Round the brush deck of a floor scrubber hangs a 3 mm rubber splash skirt. I need the piece that holds its upper edge evenly against the steel band behind. From the deck's centre, the skirt's outer face has a radius of 406 mm and runs 87 degrees to each side of straight ahead. Its top is 62 mm above the floor.

Seven M5 screws with 11.8 mm flanges go through into the band, 51 mm above the floor, at 28 degree steps from -84 to +84. A soft safety edge begins 78 mm up and stands out to 422 mm; stay behind and below it. The skirt gets dirty water and detergent all day and is replaced when worn, so this piece comes off and goes back on. We build 300 machines a year.

The screws are 198 mm apart along the curve, and rubber held only at those points would gape between them. A continuous strip spreads their pull. It is 20 mm wide, centred on the screws, so it ends 1 mm below the skirt's top edge. At 1.5 mm thick it stands out to 407.5 mm, well behind the safety edge.

The strip is laser cut flat and rolled to a 406 mm inner radius, about 1235 mm long, and covers the skirt from end to end. Stainless 304 needs no coating, which would chip each time the skirt is changed.

Rolling never lands seven holes exactly on their angles. The holes are therefore 6.6 mm for M5 screws, which gives each 0.8 mm of freedom every way, and the 11.8 mm flanges still cover them.

The part in OpenSCAD (millimetres):

```openscad
/* Skirt strap. The origin is on the deck's centre line, level with the strip's lower edge, 41 mm above the floor; +y is straight ahead. */

$fn = 96;

DECK_R = 398;
BAND_T = 5;
BAND_ANGLE = 88;
SKIRT_ANGLES = [-84:28:84];
STRAP_T = 1.5;

// Flat-ended hole down the z axis.
module drill(d, depth, above = 0) {
    translate([0, 0, -depth])
        cylinder(d = d, h = depth + above);
}

// A strip from radius r outward, angle to each side of +y.
module ring_sector(r, thickness, angle, height) {
    rotate([0, 0, 90 - angle])
        rotate_extrude(angle = 2 * angle, $fn = 720)
            translate([r, 0])
                square([thickness, height]);
}

// Places children at radius r, with their z axis pointing outward.
module radial(r, angles, z) {
    for (a = angles)
        rotate([0, 0, -a])
            translate([0, r, z])
                rotate([-90, 0, 0])
                    children();
}

r = DECK_R + BAND_T + 3;
thickness = STRAP_T;
angle = BAND_ANGLE - 1;
height = 20;
hole = 6.6;
angles = SKIRT_ANGLES;
hole_z = 10;

difference() {
    ring_sector(r, thickness, angle, height);
    radial(r + thickness, angles, hole_z)
        drill(hole, thickness + 1, 1);
}
```
